Under each of a drone's six motors, a plastic bowl closes a room for the speed controller. The joint between bowl and metal mount needs a seal.
- Outline of the joint, from the motor's axis: a 66 mm radius, running into a straight tail 66.5 mm from the axis and 64 mm wide.
- The mount's flange is about 5 mm wide; the bowl's rim is 2 mm wide, flush with the outer edge.
- Four screw seats hold the faces 1 mm apart.
- A 40 mm arm tube ends in the middle of the tail, 66 mm from the axis. A soft bung in its end seals it, and the bung's 41 mm collar fills the opening between mount and bowl.
- It must keep out hose spray and dust, with screws of only M3.
- It should stay on the mount when the bowl is taken off for service.
- 60,000 a year.

M3 screws in a plastic bowl can't squeeze solid rubber evenly, so I choose closed-cell sponge. It is 1.5 mm thick and is pressed to 1 mm, so it loses a third of its height. The screw seats set that, not the fitter's torque.

The band is 4 mm wide. It fits the 5 mm flange, and the 2 mm rim lands on its outer half. So it must be stuck down flush with the flange's outer edge: where it lies 0.5 mm too far in, only 1.5 mm of the rim still presses on it. An adhesive back holds it to the mount when the bowl comes off.

It follows the joint's outline and has a 40.4 mm gap in the tail for the bung's collar. That is 41 mm across, so it presses on both ends of the gasket and leaves no slot there. A flat shape like this needs only a steel-rule die, which is cheap and quick at 60,000 a year.

The model, in FreeCAD:

```python
"""Guard gasket."""

import math
import FreeCAD as App
import Part
from FreeCAD import Vector

TUBE_D = 40
GUARD_R = 66
GUARD_TAIL = -66.5
GUARD_RIM = (GUARD_R, GUARD_TAIL, 32)
GUARD_GASKET_T = 1.5
GASKET_W = 4


def keyhole(radius, tail, half, inset=0):
    """The outline of a pod: round, with a flat tail toward the arm."""
    radius, tail, half = radius - inset, tail + inset, half - inset / 2
    x, y = radius * math.cos(math.radians(125)), radius * math.sin(math.radians(125))
    corners = [Vector(x, y, 0), Vector(tail, half, 0), Vector(tail, -half, 0), Vector(x, -y, 0)]
    edges = [Part.Arc(corners[-1], Vector(radius, 0, 0), corners[0]).toShape()]
    edges += [Part.LineSegment(a, b).toShape() for a, b in zip(corners, corners[1:])]
    return Part.Face(Part.Wire(edges))


gasket = keyhole(*GUARD_RIM).extrude(Vector(0, 0, GUARD_GASKET_T))
gasket = gasket.cut(keyhole(*GUARD_RIM, GASKET_W).extrude(Vector(0, 0, GUARD_GASKET_T)))
gasket = gasket.cut(Part.makeBox(1 - GUARD_TAIL, TUBE_D + 0.4, GUARD_GASKET_T, Vector(GUARD_TAIL - 1, -TUBE_D / 2 - 0.2, 0)))

result = gasket.removeSplitter()
Part.show(result)
```
